Two discs on one turning axle guide a rubber track round the free end of a robot's track frame, in mud and grit, and each may carry 600 N when the drive pulls hard. From the axle's middle, the bearing's faces lie at 15.6 mm, with an inner ring of 15.8 mm and an outer ring's flange of 26.5 mm diameter; the track's inner lugs begin at 30 mm; and the axle, 12.005 mm in diameter, ends at 29 mm, where a 27 mm washer is screwed on. In work, the frame's nose reaches 40 mm from the axle's centre and must not touch the belt. We need 600 discs a year.

Between bearing and lugs there are 14.4 mm. The disc takes 12 of them, from 17 to 29 mm, which leaves 1 mm beside the lugs and 1.4 mm beside the bearing's outer flange. A diameter of 94 mm holds the belt 7 mm clear of the frame's nose.

Acetal runs quietly on rubber, doesn't rust and turns cleanly from rod. At 600 a year a mould would pay back slowly, and a solid 12 mm disc would sink in it. The 11.95 mm bore is a light press on the axle. A short nose, 15.8 mm across, faces only the bearing's inner ring, so the disc can't rub on the ring that stands still. It stops 0.25 mm short of the ring: the washer then seats on the axle's end and never squeezes the bearing. Chamfers of 1 mm keep the rims from cutting the belt.

The part in build123d (millimetres):

```python
"""Idler wheel."""

from functools import cache
from build123d import *

LEAD_IN = 0.5
IDLER_D = 94
DISC_T = 12
AXLE_D = 12
AXLE_L = 58
DISC_BORE, DISC_EDGE, DISC_PLAY = AXLE_D - 0.05, 1, 0.25
WHEEL_BEARING_FLANGE = 1.5
WHEEL_RING_D = 15.8
WHEEL_BOSS_L = 28
WHEEL_FLANGE_X = WHEEL_BOSS_L / 2 + 0.1  # the axle's collar spaces the bearings, so that the boss doesn't preload them
DISC_L = AXLE_L / 2 - WHEEL_FLANGE_X - WHEEL_BEARING_FLANGE - DISC_PLAY


def outline(points, plane=Plane.XY, radius=0):
    with BuildSketch(plane) as sketch:
        with BuildLine():
            FilletPolyline(*points, radius=radius, close=True) if radius else Polyline(*points, close=True)
        make_face()
    return sketch.sketch


def turned(profile):
    """A body of revolution about z from its half section (r, z)."""
    revolve(outline(profile, Plane.XZ), Axis.Z)


def disc(d):
    """A wheel disc, z = 0 on its outer face. It is pressed on the axle, between its washer and the bearing's inner ring."""
    r, c, bore, nose = d / 2, DISC_EDGE, DISC_BORE / 2, WHEEL_RING_D / 2
    with BuildPart() as part:
        turned([(bore, 0), (r - c, 0), (r, -c), (r, c - DISC_T), (r - c, -DISC_T), (nose, -DISC_T), (nose, -DISC_L), (bore + LEAD_IN, -DISC_L),
                (bore, LEAD_IN - DISC_L)])
    return part.part


@cache
def make_idler_wheel():
    return disc(IDLER_D)


result = make_idler_wheel()
```
